- Upright backbone of the pelvic unit in a child's gait trainer; it also carries a hanger for two trunk slings.
- Datum: the axis of a 12 mm screw that crosses from side to side through the post's middle.
- Two 16 mm rods cross likewise, 42 mm above and below.
- It stands between a front and a rear plate, 76.2 mm apart. The rear one ends 86 mm below the datum.
- Four 9.5 mm sleeves for bolts run front to back, 14 mm either side, 66 above and below.
- Hanger arms, 25.4 mm tube, are welded to both sides 302 mm up and 13.5 ahead of the middle. They need venting.
- A strap loop is welded on 365 mm up.
- Load: 500 N, 215 mm ahead and up to 200 to one side.
- 150 a year; weight matters.

The gap between the plates fixes the depth, so I take rectangular tube of 76.2 × 50.8 mm and saw it to 471 mm: 86 below the datum, to match the rear plate, and 385 above, just past the strap loop.

The sling load gives 108 N m forward and 100 N m sideways. Even at the bolt holes the two together stay under 25 MPa, so strength doesn't set the wall. At 2.5 mm the post weighs about 2.1 kg and still takes a sound weld.

Cross holes of 16.5 mm clear the rods and the screw, which must not bear on the post. The 9.8 mm holes run through front and back for the sleeves, which keep the bolts from crushing a thin wall. A 6.5 mm hole in each side vents the hanger arms.

CAD program (CadQuery, mm):

```python
"""Post."""

import cadquery as cq

PLATE_6 = 6.35
PELVIS_Y, PELVIS_Z = 369, 828  # front face of the front plate, and the datum's height above the floor
POST_WIDTH, POST_DEPTH, POST_WALL, POST_CORNER = 50.8, 76.2, 2.5, 6
POST_BELOW, POST_ABOVE = 86, 385
POST_Y = PELVIS_Y + PLATE_6 + POST_DEPTH / 2
POST_BOLTS = [(x, z) for x in (-14, 14) for z in (-66, 66)]
ROD_D = 16
ROD_Z = 42
HANGER_Y = 400
HANGER_ROOT = 1130


def rounded_bar(width, depth, corner):
    """A bar with rounded corners, as long as the post."""
    return (
        cq.Workplane("XY", origin=(0, 0, -POST_BELOW))
        .rect(width, depth)
        .extrude(POST_BELOW + POST_ABOVE)
        .edges("|Z")
        .fillet(corner)
    )


def holes(plane, points, d):
    """Round holes through the whole post, square to the plane."""
    return cq.Workplane(plane).pushPoints(points).circle(d / 2).extrude(POST_DEPTH, both=True)


post = (
    rounded_bar(POST_WIDTH, POST_DEPTH, POST_CORNER)
    .cut(rounded_bar(POST_WIDTH - 2 * POST_WALL, POST_DEPTH - 2 * POST_WALL, POST_CORNER - POST_WALL))
    .cut(holes("YZ", [(0, z) for z in (-ROD_Z, 0, ROD_Z)], ROD_D + 0.5))
    .cut(holes("YZ", [(HANGER_Y - POST_Y, HANGER_ROOT - PELVIS_Z)], 6.5))  # vents of the arms
    .cut(holes("XZ", POST_BOLTS, 9.8))
)

result = post
```
